- Carries the free-turning side of a robot arm's shoulder, inside the turret.
- Datum: x ahead of the turning axis, z above the floor's underside.
- Shoulder pivot: an M3 screw at (13.6, 28), which turns with the arm.
- Floor, 3 mm thick, ends at x = ±24.7; notches 7.6 mm long and 3.2 mm wide run in from both ends.
- Cross members stand at x = ±24.8 to ±27.8, with slots 9.2 mm high centred on z = 8.5.
- The floor's centre screw at x = 0 has a head 1.6 mm high on the floor's top, 0.1 mm from this piece's face.
- The arm's web sweeps this layer from 10 to 130 degrees above level, starting 10.5 mm from the pivot.
- Load: up to 30 N at the pivot if the arm jams.
- 2,000 a year; no glue, no screws to spare.

Floor and cross members already surround this piece, so they can hold it without fasteners. It is laser-cut from 3 mm acrylic.

Two feet, 7.5 mm long, drop into the floor's notches. Two tabs, 9 mm high, reach to x = ±27.8 through the cross members, which trap the piece once they are screwed in place. The tabs have 0.5 mm lead-ins.

The pivot hole is 3.2 mm, so the arm's screw turns in it. The head round it has a radius of 5.5 mm, which keeps 5 mm away from the sweeping web. At the hole that leaves 7.8 x 3 mm of section, and 30 N gives 1.3 MPa.

Between the feet, an arch 24 mm wide rises 3.5 mm above the floor, clear of the centre screw's head.

The model, in FreeCAD:

```python
"""Support, drawn flat: x is the brief's x, y is its z, and z is the sheet's thickness."""

import math
import FreeCAD as App
import Part
from FreeCAD import Vector

T = 3  # acrylic sheet
TAB_LEAD = 0.5  # lead-in on the corners of a tab
GAP = 0.1  # between each end of this piece and its cross member
LAYER = T + GAP
CLEAR = 3.2  # an M3 screw passes, or is the pin
MEMBER_X = 26.3
MEMBER_H = 17
FLOOR_X = MEMBER_X - LAYER + T / 2
AXIS_Z = 28  # shoulder pivot, above the floor's underside
SHOULDER_X = 13.6
SUPPORT_R, SUPPORT_TAB = 5.5, 9
SUPPORT_ARCH, SUPPORT_FOOT = (24, 3.5), 7.5


def polar(r, angle, origin=(0, 0)):
    return (origin[0] + r * math.cos(math.radians(angle)), origin[1] + r * math.sin(math.radians(angle)))


def heading(a, b):
    return math.degrees(math.atan2(b[1] - a[1], b[0] - a[0]))


def touch(point, centre, r, side):
    """Where a line from point touches a circle; side 1 or -1 picks the line."""
    return polar(r, heading(centre, point) + side * math.degrees(math.acos(r / math.dist(point, centre))), centre)


def slot(width, height):
    """A cutter through the sheet, centred on the origin in x and y."""
    return Part.makeBox(width, height, T, Vector(-width / 2, -height / 2, 0))


pin = (SHOULDER_X, AXIS_Z)
front = (FLOOR_X, MEMBER_H)
tab_x = MEMBER_X + T / 2
tab_low, tab_high = (MEMBER_H - SUPPORT_TAB) / 2, (MEMBER_H + SUPPORT_TAB) / 2

# front edge with its tab, from the floor up; the rear edge mirrors it
front_edge = [
    (FLOOR_X, 0),
    (FLOOR_X, tab_low),
    (tab_x - TAB_LEAD, tab_low),
    (tab_x, tab_low + TAB_LEAD),
    (tab_x, tab_high - TAB_LEAD),
    (tab_x - TAB_LEAD, tab_high),
    (FLOOR_X, tab_high),
    front,
]
rear_edge = [(-x, y) for x, y in reversed(front_edge)]

points = [polar(SUPPORT_R, 200, pin), *rear_edge, *front_edge, touch(front, pin, SUPPORT_R, 1)]
points = [Vector(x, y, 0) for x, y in points]
top = Vector(*polar(SUPPORT_R, 90, pin), 0)
arc = Part.Arc(points[-1], top, points[0]).toShape()
outline = Part.Wire(Part.makePolygon(points).Edges + [arc])

support = Part.Face(outline).extrude(Vector(0, 0, T))
support = support.cut(slot(2 * (FLOOR_X - SUPPORT_FOOT), 2 * T))  # leaves two feet in the floor's notches
support = support.cut(slot(SUPPORT_ARCH[0], 2 * (T + SUPPORT_ARCH[1])))  # clears the floor's centre screw
support = support.cut(Part.makeCylinder(CLEAR / 2, T, Vector(*pin, 0)))

result = support
Part.show(result)
```
